- Lower case half of a tabletop air-pump unit; 20,000 a year. Millimetres from the case centre, z from the table. Screws are 2.9.
- Upper shell: 122 × 118 rounded rim at z 26; its screw bosses end at (±24, ±47), z 34.
- Pump: foam at (−28, 17.5), z 5.35; rubber ears, 2.5 thick with 4.8 holes, at (−9, 6.7) and (−9, 44.3), z 17.6.
- Three valves: foam at x 35, y 6, −12 and −30, z 6.1; clamp screws (35, 17), (35, −41), z 20.5.
- Cell 42 × 30: centre (−26, −21), pad underside z 10; clamp screws (−41, −39.7), (−33, −39.7), z 20.4.
- Charger board: screws (±12, −49), z 20.8.
- Feet: 10 diameter, (±30, ±28).
- Seam openings: 29.5 × 8 in front; 5.4 necks at y 5.7 left, −5 right, with 12 × 6 flanges that mustn't twist.
- The pump breathes from inside.

Pump, valves, cell and charger board drop in from above, so one ABS injection moulding carries them, with 2 mm walls and every rib and boss drawn upward.

- Four towers rise to the upper bosses at z 34. They are hollow from below, 6.2 mm for the screw heads, with a 2 mm web under each boss.
- Eight ribs, 1.5 mm thick, stand 2.5 mm past the seam and centre the upper shell.
- A post 2 mm high stands in the hole of each 2.5 mm ear. The washer seats on the post, so the rubber is squeezed by a fifth however hard the screw is driven.
- Walls stand round the cell with 0.3 mm play.
- Ribs 1.2 mm thick come up under both flanges with 0.05 mm clearance and stop their twist.
- Four slots, 14 × 2 mm, let the pump breathe.
- Walls and bosses meet the flat floor in 1 mm fillets, the low foam beds in 0.5 mm.

The part in CadQuery (millimetres):

```python
"""Lower shell."""

import math
import cadquery as cq

DRAFT = 1
SEAM_Z = 26
BOTTOM_Z = 2.5
WALL = 2
UPPER_ROWS = [(0, 61, 59, 3), (6, 60.4, 58.4, 3), (12, 58.9, 56.9, 3), (16.5, 56.5, 54.5, 2.9), (19.5, 53.5, 52, 2.65), (21.3, 50.5, 49.8, 2.3), (22, 48, 48, 2)]
LOWER_ROWS = [(0, 61, 59, 3), (-6, 60.4, 58.4, 3), (-12, 58.8, 56.8, 3), (-17, 56.2, 54.2, 3), (-21, 52.4, 50.4, 3), (-23.5, 48, 46, 3)]
LOWER_ROOM = [(3, 59.2, 57.2, 3), (-4, 58.6, 56.6, 3), (-10.5, 57.2, 55.2, 3), (-15.8, 54.7, 52.7, 3), (-19.4, 51.2, 49.2, 3), (-21.5, 47.4, 45.4, 3)]
FLOOR_Z = SEAM_Z + LOWER_ROOM[-1][0]
PORT_W = 29.5
PORT_H = 8
JACK_Y = 5.7
NOZZLE_Y = -5
NECK = 5.4
SIDE_X = UPPER_ROWS[0][1]
FLANGE_W = 12
FLANGE_H = 6
FEET = [(x, y) for x in (-30, 30) for y in (-28, 28)]
BOSS_D, PILOT_D, CLEAR_D = 5.8, 2.3, 3.2  # for 2.9 mm tapping screws
TOWERS, TOWER_Z, TOWER_D = [(x, y) for x in (-24, 24) for y in (-47, 47)], 34, 9.6
GUIDE_T, GUIDE_H, GUIDE_X, GUIDE_Y = 1.5, 2.5, 36, 20  # ribs of the lower shell that rise past the seam and centre the upper one
ROOT_R, BED_ROOT_R = WALL / 2, WALL / 4  # fillets on the lower shell's floor: at walls and bosses, and at the low ribs of the beds
BOARD_T = 1.6
CHARGER_Z = SEAM_Z - 3.6
CHARGER_SCREWS = [(-12, -49), (12, -49)]
PUMP_AT = (-40, 25.5, 18.9)
PUMP_HEAD = 24.3
PUMP_TAILS = (-25.5, 4.9)
SLEEVE_X = -14.5
EAR_X = 5.5
EAR_Y = 18.8
EAR_Z = 17.6
EAR_SEAT_D = 7
EAR_POST_D = 4.8
EAR_POST_H = 2
SOLENOID_X, SOLENOID_Y, SOLENOID_Z = 21, (6, -30), PUMP_AT[2] - PUMP_TAILS[1]
SOLENOID_H = 13
SOLENOID_HEAD = 9
CROSS_AT = (SOLENOID_X - SOLENOID_HEAD / 2, sum(SOLENOID_Y) / 2, SOLENOID_Z)
LINK_L = 13  # from the middle of a connector to the valve on its short tube
VENT_AT = (CROSS_AT[0] + LINK_L, *CROSS_AT[1:])
CLAMP_X = 35
CLAMP_PITCH = 58
CELL_AT, CELL_W, CELL_L, CELL_T, PAD_T = (-5, -21, 11), 30, 42, 8, 1
CELL_PLAY, TRAY_H = 0.3, 7  # walls stand round the cell
CUSHION = 15
SQUEEZED = 1.4
CELL_CLAMP_Z = CELL_AT[2] + CELL_T + SQUEEZED
CELL_SCREWS = [(-41, -39.7), (-33, -39.7)]
CUSHIONS = [(PUMP_AT[0] + PUMP_HEAD / 2, PUMP_AT[1] - 8, PUMP_AT[2] - PUMP_HEAD / 2 - SQUEEZED),  # under the pump's head and the solenoids
            *[(CLAMP_X, y, SOLENOID_Z - SOLENOID_H / 2 - SQUEEZED) for y in (*SOLENOID_Y, VENT_AT[1])]]


def group(solids):
    return cq.Workplane("XY").newObject(solids)


def superellipse(z, a, b, n):
    turns = [k * math.pi / 16 for k in range(32)]
    radii = [(abs(math.cos(t)) ** n + abs(math.sin(t)) ** n) ** (-1 / n) for t in turns]
    points = [cq.Vector(a * r * math.cos(t), b * r * math.sin(t), SEAM_Z + z) for t, r in zip(turns, radii)]
    return cq.Wire.assembleEdges([cq.Edge.makeSpline(points, periodic=True, parameters=list(range(33)))])


def bowl(rows, grow=0):
    return cq.Solid.makeLoft([superellipse(z + math.copysign(grow, z) * (k == len(rows) - 1), a + grow, b + grow, n) for k, (z, a, b, n) in enumerate(rows)])


def seam_outline(inset):
    z, a, b, n = UPPER_ROWS[0]
    return superellipse(z, a - inset, b - inset, n)


def post(at, z, to, diameter, taper=DRAFT / 2):
    """From z up or down to another height; it narrows on its way, or widens if taper is negative."""
    length = abs(to - z)
    end_radius = diameter / 2 - length * math.tan(math.radians(taper))
    return cq.Solid.makeCone(diameter / 2, end_radius, length, cq.Vector(*at, z), cq.Vector(0, 0, to - z))


def seam_notches():
    """Both shells close round the port plate, the mirror socket and the nozzle."""
    notches = cq.Workplane("XZ", origin=(0, -53, SEAM_Z)).slot2D(PORT_W, PORT_H).extrude(8)
    for side, y in ((-1, JACK_Y), (1, NOZZLE_Y)):
        notches = notches.union(
            cq.Workplane("YZ", origin=(side * (SIDE_X - 4), y, SEAM_Z)).circle(NECK / 2 + 0.06).extrude(side * 6)
        )
    return notches


def rib(x, y, w, l, edge):
    spread = 2 * (edge - BOTTOM_Z) * math.tan(math.radians(0.6))
    return (
        cq.Workplane("XY", origin=(x, y, BOTTOM_Z))
        .rect(w + spread, l + spread)
        .workplane(offset=edge - BOTTOM_Z)
        .rect(w, l)
        .loft()
        .val()
    )


def flange_ribs():
    edge = SEAM_Z - (FLANGE_H / 2 + 0.05)
    return [rib(side * (SIDE_X - 3.5), y + end * (FLANGE_W / 2 - 1), 6, 0.6 * WALL, edge) for side, y in ((-1, JACK_Y), (1, NOZZLE_Y)) for end in (-1, 1)]


def sleeve_screws():
    return [(SLEEVE_X + EAR_X, PUMP_AT[1] + side * EAR_Y) for side in (-1, 1)]


def clamp_screws():
    return [(CLAMP_X, CROSS_AT[1] + side * CLAMP_PITCH / 2) for side in (-1, 1)]


def tower_bore(at):
    return post(at, TOWER_Z - WALL, 0, 6.2, -0.6)


def cell_tray():
    """A bed of three ribs, a wall along each side, one across the foot and two beside the lead."""
    x, y, z = CELL_AT
    out, top = CELL_PLAY + GUIDE_T / 2, z + TRAY_H
    return ([rib(x - along, y, GUIDE_T, CELL_W + 2 * out, z - PAD_T) for along in (7, 19, 31)]
            + [rib(x - CELL_L / 2, y + side * (CELL_W / 2 + out), CELL_L - 7, GUIDE_T, top) for side in (-1, 1)]
            + [rib(x + out, y - 1, GUIDE_T, CELL_W - 4, top)] + [rib(x - CELL_L - out, y + side * 8, GUIDE_T, 8, top) for side in (-1, 1)])


def rooted(fitting, radius=ROOT_R):
    """A wall, rib or boss on its patch of the floor, with a fillet all round its root."""
    box = fitting.BoundingBox()
    standing = (
        cq.Workplane("XY", origin=(box.center.x, box.center.y, FLOOR_Z))
        .rect(box.xlen + 3 * radius, box.ylen + 3 * radius)
        .extrude(-WALL)
        .union(fitting)
    )
    floor = standing.faces("|Z").faces(">Z[-2]").val()
    return standing.newObject(floor.innerWires()[0].Edges()).fillet(radius).val()


def make_lower_shell():
    clamp_z = SOLENOID_Z + SOLENOID_H / 2
    bosses = [(at, clamp_z) for at in clamp_screws()] + [(at, CHARGER_Z - BOARD_T) for at in CHARGER_SCREWS]
    seam_gap = cq.Solid.extrudeLinear(seam_outline(-1), [seam_outline(WALL + 0.3)], cq.Vector(0, 0, GUIDE_H))
    fittings = (
        group([rooted(post(at, TOWER_Z, BOTTOM_Z, TOWER_D, -0.6)) for at in TOWERS]).combine()
        .union(group([rooted(post(at, top, BOTTOM_Z, BOSS_D, -0.6)) for at, top in bosses]))
        .union(group([rooted(post(at, CELL_CLAMP_Z, BOTTOM_Z, BOSS_D, -0.6)) for at in CELL_SCREWS]))
        .union(group([rooted(post(at, EAR_Z, BOTTOM_Z, EAR_SEAT_D, -0.6)) for at in sleeve_screws()]))
        .union(group([post(at, EAR_Z, EAR_Z + EAR_POST_H, EAR_POST_D, 0.6) for at in sleeve_screws()]))
        .union(group([rooted(wall) for wall in cell_tray()] + flange_ribs()))
        .union(group([rooted(rib(x + pitch, y, GUIDE_T, CUSHION, z), BED_ROOT_R) for x, y, z in CUSHIONS for pitch in (-5, 0, 5)]))  # beds of pump and solenoids
        .union(group([rib(side * GUIDE_X, end * 53, GUIDE_T, 7, SEAM_Z + GUIDE_H) for side in (-1, 1) for end in (-1, 1)]))
        .union(group([rib(side * 58.5, end * GUIDE_Y, 7, GUIDE_T, SEAM_Z + GUIDE_H) for side in (-1, 1) for end in (-1, 1)]))
        .intersect(group([bowl([(12, *LOWER_ROOM[0][1:])] + LOWER_ROOM, WALL / 2)]))
        .cut(group([seam_gap]))
    )
    # the pump breathes through these slots
    slots = cq.Workplane("XY", origin=(6, -12, BOTTOM_Z - 1)).rarray(1, 5, 1, 4).slot2D(14, 2).extrude(WALL + 2)
    return (
        group([bowl(LOWER_ROWS)])
        .cut(group([bowl(LOWER_ROOM)]))
        .union(fittings)
        .cut(group([tower_bore(at) for at in TOWERS]))
        .cut(group([post(at, TOWER_Z, TOWER_Z - WALL, CLEAR_D) for at in TOWERS]))
        .cut(group([post(at, top, max(top - 14, FLOOR_Z + 1.5), PILOT_D + 0.1) for at, top in bosses]))
        .cut(group([post(at, EAR_Z + EAR_POST_H, FLOOR_Z + 1, PILOT_D + 0.1) for at in sleeve_screws()]))
        .cut(group([post(at, CELL_CLAMP_Z, CELL_CLAMP_Z - 11, PILOT_D + 0.1) for at in CELL_SCREWS]))
        .cut(group([post(at, BOTTOM_Z, BOTTOM_Z + 0.5, 10.4, 0.6) for at in FEET]))
        .cut(slots)
        .cut(seam_notches())
    )


result = make_lower_shell()
```
